- Brings the light of twelve LEDs on a circuit board to twelve windows in a switch's front, above a block of network jacks.
- Datum: middle of the row, front face of the case, top of the board; mm.
- LEDs: 36.5 behind the front, 6.985 apart, less than 1.2 high.
- Windows: 2.8 square, same spacing, centred 28.6 above the board. The front panel is slid on from ahead, after this part is in place.
- Jacks fill the space below 25.3, back to 29.5 behind the front. Another board begins 46.5 behind it.
- The 1.6 mm board has two 1.8 mm holes at x ±27.94, 32.5 behind the front.
- No load but the panel's touch; air up to 60 °C; flame-retardant.
- 40,000 a year.

Twelve loose pipes would be twelve things to place by hand, so they are one comb, injection moulded in clear flame-retardant polycarbonate.

- **Light path.** Each pipe is 2 mm square. It rises from its LED, turns at a 45° face and runs forward over the jacks. Polycarbonate reflects fully beyond about 39°, so the face needs no coating.
- **Tips.** They taper to 1 mm square over the last 1.5 mm, so each has 0.9 mm to spare all round as the panel's windows come over it.
- **Ties.** Two cross bars, 1.5 mm thick, join the pipes. Some light leaks through them into neighbours, which I accept for a single piece.
- **Support.** Two posts end in 1.6 mm pegs, heat-staked under the board. The model shows them staked; they are moulded straight and about 4.1 mm long, 1.6 mm for the board and 2.5 mm to form the 3 mm head. Two short feet rest on the jacks and hold the front level.
- **Moulding.** Legs and posts taper by 0.6° for release. The rear tie runs 2 mm past the last pipe's side and takes the gate there, off the optical faces.

The model, in CadQuery:

```python
"""Port light pipe."""

import math

import cadquery as cq

PCB = 1.6
STANDOFF = 5
DECK = STANDOFF + PCB  # top of the main board
JACK_SIZE = (87, 30, 25.3)
JACK_PITCH = 13.97
LAMP_Z, PIPE, PIPE_FOOT = 35.2, 2, 1.2
NOSE_L, NOSE_IN = 1.5, 0.5  # the pipes' tips taper, to find their windows
PEG = 1.6
PEG_HEAD = (3, 0.7)
COMB_Z = LAMP_Z - DECK - PIPE / 2  # underside of the comb's bars
POST, POST_LEAD, TIE_END = (2, 4.4), 4, 3  # a comb's posts stand ahead of its legs; its ties run on past the last pipe
DRAFT = math.tan(math.radians(0.6))
PORT_COMB = dict(count=12, pitch=JACK_PITCH / 2, reach=36.5, post=2 * JACK_PITCH, foot=(-7, JACK_SIZE[2]))


def row(count, pitch, centre=0):
    return [centre + pitch * (i - (count - 1) / 2) for i in range(count)]


def staked_peg():
    peg = cq.Workplane("XY").circle(PEG / 2).extrude(-PCB)
    head = cq.Workplane("XY", origin=(0, 0, -PCB)).circle(PEG_HEAD[0] / 2).extrude(-PEG_HEAD[1])
    return peg.union(head)


def light_comb(count, pitch, reach, post, foot):
    """Square light pipes: each rises from an LED, turns at a 45 degree mirror and runs to the front at y = 0.
    foot: where the front tie stands on the jacks, as y and z."""
    tie_y = POST_LEAD - reach

    bar = (
        cq.Workplane("YZ")
        .polyline([(-NOSE_L, COMB_Z), (-NOSE_L, COMB_Z + PIPE), (PIPE / 2 - reach, COMB_Z + PIPE), (-PIPE / 2 - reach, COMB_Z)])
        .close()
        .extrude(PIPE / 2, both=True)
    )
    nose = cq.Workplane("XY", origin=(0, -NOSE_L / 2, COMB_Z + PIPE / 2)).wedge(
        PIPE, NOSE_L, PIPE, NOSE_IN, NOSE_IN, PIPE - NOSE_IN, PIPE - NOSE_IN
    )
    leg_h = COMB_Z - PIPE_FOOT
    leg_foot = PIPE - 2 * leg_h * DRAFT
    leg = (
        cq.Workplane("XY", origin=(0, -reach, PIPE_FOOT))
        .rect(leg_foot, leg_foot)
        .workplane(offset=leg_h)
        .rect(PIPE, PIPE)
        .loft(ruled=True)
    )
    pipe = bar.union(nose).union(leg)

    comb = cq.Workplane("XY")
    for y in (foot[0], tie_y):
        tie = cq.Workplane("XY", origin=(0, y, COMB_Z)).box(
            (count - 1) * pitch + 2 * TIE_END, 3, 1.5, centered=(True, True, False)
        )
        comb = comb.add(tie)
    comb = comb.combine()
    for x in row(count, pitch):
        comb = comb.union(pipe.translate((x, 0, 0)))

    stake = (
        cq.Workplane("XY")
        .rect(*POST)
        .workplane(offset=COMB_Z)
        .rect(POST[0] + 2 * COMB_Z * DRAFT, POST[1] + 2 * COMB_Z * DRAFT)
        .loft(ruled=True)
        .union(staked_peg())
    )
    rest = cq.Workplane(obj=cq.Solid.makeCone(1, 1.1, COMB_Z - foot[1]))
    for x in (-post, post):
        comb = comb.union(stake.translate((x, tie_y, 0))).union(rest.translate((x, *foot)))
    return comb


result = light_comb(**PORT_COMB)
```
